Power cable and winding leads of a 600 V, 23 A motor meet in this box on top of the housing. Positions are from its centre, x toward the shaft end, heights from the underside of its floor.

- Housing: M5 threads at x = ±36, y = ±30 mm, in bare spots 12 mm wide and 0.4 mm deep. A 2 mm gasket lies between and needs 1.6 mm when squeezed.
- Leads come up through a window of 20 x 42 mm at x = -34 mm.
- Terminal board: two M5 screws 76 mm apart across, at x = -6 mm. Its studs end 27 mm above its base.
- On the right side: an M32 x 1.5 entry for a 41 mm reducer, and a spare M16.
- An earth screw inside, with a sure path to the housing.
- Other parts stand at x = +62 and -64 mm.
- IP64, with a removable lid. 3,000 a year.

Thin walls with many bosses, 3,000 times a year, call for pressure die casting in A380. The box is 110 mm square and 47 mm high, with 3 mm walls and 3° of draft.

Drafted walls are no seat for a gland, so one side has an upright pad, 88 mm wide and milled flat. At the middle of the M32 entry it leaves about 4.4 mm of metal, or three threads. That is short, so the reducer must not be overtightened.

Four feet reach 2 mm below the floor. They sit 0.4 mm deep in the housing's spots and leave 1.6 mm for the gasket. Their soles, the screw seats and the top of the earth boss are machined bare, so the earth flows through metal.

Three bosses, with their tops at 12.5 mm, take the terminal board and the earth screw. The corner bosses for the lid's M5 threads are cored from below, 32 mm deep, to avoid thick lumps in the casting.

The model, in build123d:

```python
"""Terminal box."""

import functools
import math
from build123d import *

SEAM = 0.5  # fillet where the feet meet the floor
CLEAR = {2.5: 2.9, 3: 3.4, 4: 4.5, 5: 5.5, 6: 6.6, 8: 9}  # clearance holes
DIE_STOCK = 0.6
BOX_W = 110
BOX_H = 47
BOX_R = 6
BOX_DRAFT = 3
BOX_WALL, BOX_FLOOR = 3, 3.4
BOX_FOOT_H = 1.6
BOX_FOOT_D = 10
EARTH_SPOT_D, EARTH_SPOT_DEPTH = 12, 0.4  # bare spot faces carry the earth from the box to the housing
BOX_SCREW, BOX_TAP_DEPTH = 5, 8.4
BOX_HOLES = [(x, y) for x in (-36, 36) for y in (-30, 30)]
WINDOW_AT, WINDOW_L, WINDOW_W, WINDOW_R = -34, 20, 42, 7  # way of the phase leads
PAD_W, PAD_Y = 88, 55.2
GLAND_AT = 22
GLAND_UP = 24
ENTRY_THREAD = 32
BLIND_AT = -26
BLIND_UP = 22
BLIND_THREAD = 16
LID_PITCH = 96
LID_BOSS_R = 6
LID_TAP_DEPTH = 11
CORING_D, CORING_DEPTH, CORING_PITCH = 6, 32, 94
TERMINAL_AT = -6
TERMINAL_PITCH = 76
BOX_BOSS_D = 10
BOX_BOSS_H = 12.5
EARTH_AT = (20, -38)
PITCH = {2.5: 0.45, 3: 0.5, 4: 0.7, 5: 0.8, 6: 1, 8: 1.25, 12: 1.75}
TAP_DRILL = {2.5: 2.05, 3: 2.5, 4: 3.3, 5: 4.2, 6: 5, 8: 6.8, 12: 10.2}
UP = (Align.CENTER, Align.CENTER, Align.MIN)
DOWN = (Align.CENTER, Align.CENTER, Align.MAX)


def slope(length, degrees):
    return length * math.tan(math.radians(degrees))


def facing_down(z):
    return Plane((0, 0, z), x_dir=(-1, 0, 0), z_dir=(0, 0, -1))


def half_section(outline):
    """The face to revolve about z, from (diameter, z) or (diameter, z, fillet radius)."""
    with BuildSketch(Plane.XZ) as section:
        with BuildLine():
            Polyline([(d / 2, z) for d, z, *_ in outline], close=True)
        make_face()
        for d, z, *radius in outline:
            if radius:
                fillet(section.vertices().sort_by_distance((d / 2, z, 0))[0], radius[0])
    return section.sketch


def drill_depth(d, tapped):
    """A blind hole is drilled two pitches deeper than its thread."""
    return tapped + 2 * PITCH[d]


@functools.cache
def blind_thread(d, depth):
    """A tapped blind hole that goes down from z = 0."""
    core, floor = TAP_DRILL[d], -drill_depth(d, depth)
    with BuildPart() as hole:
        revolve(half_section([(0, 0), (d, 0), (d, -depth), (core, -depth), (core, floor), (0, floor - slope(core / 2, 20))]), Axis.Z)
    return hole.part


BOX_BOSSES = [(TERMINAL_AT, -TERMINAL_PITCH / 2), (TERMINAL_AT, TERMINAL_PITCH / 2), EARTH_AT]
BOX_SOLE, BOX_SCREW_SEAT = -BOX_FOOT_H - EARTH_SPOT_DEPTH, BOX_FLOOR - EARTH_SPOT_DEPTH
LID_HOLES = [(x * LID_PITCH / 2, y * LID_PITCH / 2) for x in (-1, 1) for y in (-1, 1)]
CORINGS = [(x * CORING_PITCH / 2, y * CORING_PITCH / 2) for x in (-1, 1) for y in (-1, 1)]


def tub(width, z, depth, degrees, corner_r, edge_r):
    """A square block that narrows from z over depth, with round corners and a round far edge."""
    with BuildPart() as block:
        with BuildSketch():
            RectangleRounded(width, width, corner_r)
        extrude(amount=abs(depth), taper=degrees)
        fillet(block.faces().sort_by(Axis.Z)[-1].edges(), edge_r)
    return (Plane.XY.offset(z) if depth > 0 else facing_down(z)) * block.part


@functools.cache
def terminal_box_casting():
    top, boss_top, sole = BOX_H + DIE_STOCK, BOX_BOSS_H + DIE_STOCK, BOX_SOLE - DIE_STOCK
    with BuildPart() as boss:
        revolve(half_section([(0, 0), (BOX_BOSS_D + 4, BOX_FLOOR), (BOX_BOSS_D + 1, BOX_FLOOR, 1), (BOX_BOSS_D, boss_top), (0, boss_top)]), Axis.Z)
    with BuildPart() as foot:
        revolve(half_section([(0, 1), (BOX_FOOT_D + 2, 0), (BOX_FOOT_D, 0, SEAM), (BOX_FOOT_D - 0.4, sole), (0, sole)]), Axis.Z)
    with BuildPart() as room:
        add(tub(BOX_W - 2 * BOX_WALL, top, BOX_FLOOR - top, BOX_DRAFT, BOX_R - 1, 1.5))
        with Locations([(x, y, top) for x, y in LID_HOLES]):
            Cone(LID_BOSS_R + slope(top, 1), LID_BOSS_R, top, align=DOWN, mode=Mode.SUBTRACT)
        with Locations(BOX_BOSSES):
            add(boss.part, mode=Mode.SUBTRACT)
    with BuildPart() as casting:
        add(tub(BOX_W, top, -top, BOX_DRAFT, BOX_R, 2))
        # upright pad for the cable entries
        with BuildSketch(facing_down(top)), Locations((0, PAD_Y - 3)):
            RectangleRounded(PAD_W, 8, 1.5)
        extrude(amount=top, taper=0.8)
        add(room.part, mode=Mode.SUBTRACT)
        # feet stop on the housing and carry the earth to it
        with Locations(BOX_HOLES):
            add(foot.part)
        with BuildSketch(facing_down(BOX_FLOOR)), Locations((-WINDOW_AT, 0)):
            RectangleRounded(WINDOW_L + 1, WINDOW_W + 1, WINDOW_R)
        extrude(amount=BOX_FLOOR, taper=5, mode=Mode.SUBTRACT)
        # cored leads of the threads
        with Locations([(x, y, top) for x, y in LID_HOLES] + [(x, y, boss_top) for x, y in BOX_BOSSES]):
            Cone(1.5, 1.9, 9, align=DOWN, mode=Mode.SUBTRACT)
        # the corner bosses are cored out from below
        with Locations(CORINGS):
            Cone(CORING_D / 2, CORING_D / 2 - slope(CORING_DEPTH, 1.5), CORING_DEPTH, align=UP, mode=Mode.SUBTRACT)
    return casting.part


with BuildPart() as box:
    add(terminal_box_casting())
    split(bisect_by=Plane.XY.offset(BOX_H), keep=Keep.BOTTOM)
    split(bisect_by=Plane.XZ.offset(-PAD_Y), keep=Keep.TOP)
    with Locations([(x, y, BOX_H) for x, y in LID_HOLES]):
        add(blind_thread(BOX_SCREW, LID_TAP_DEPTH), mode=Mode.SUBTRACT)
    with Locations([(x, y, BOX_BOSS_H) for x, y in BOX_BOSSES]):
        add(blind_thread(BOX_SCREW, BOX_TAP_DEPTH), mode=Mode.SUBTRACT)
    with Locations(BOX_HOLES):
        Hole(CLEAR[BOX_SCREW] / 2)
    # bare faces on the way of the earth: the bosses' tops, the screws' seats and the feet's soles
    with Locations([(x, y, BOX_BOSS_H) for x, y in BOX_BOSSES] + [(x, y, BOX_SCREW_SEAT) for x, y in BOX_HOLES]):
        Cylinder(EARTH_SPOT_D / 2, 2 * DIE_STOCK, align=UP, mode=Mode.SUBTRACT)
    split(bisect_by=Plane.XY.offset(BOX_SOLE), keep=Keep.TOP)
    with BuildSketch(Plane.XZ.offset(-PAD_Y)):
        with Locations((GLAND_AT, GLAND_UP)):
            Circle(ENTRY_THREAD / 2)
        with Locations((BLIND_AT, BLIND_UP)):
            Circle(BLIND_THREAD / 2)
    extrude(amount=8, mode=Mode.SUBTRACT)

result = box.part
```
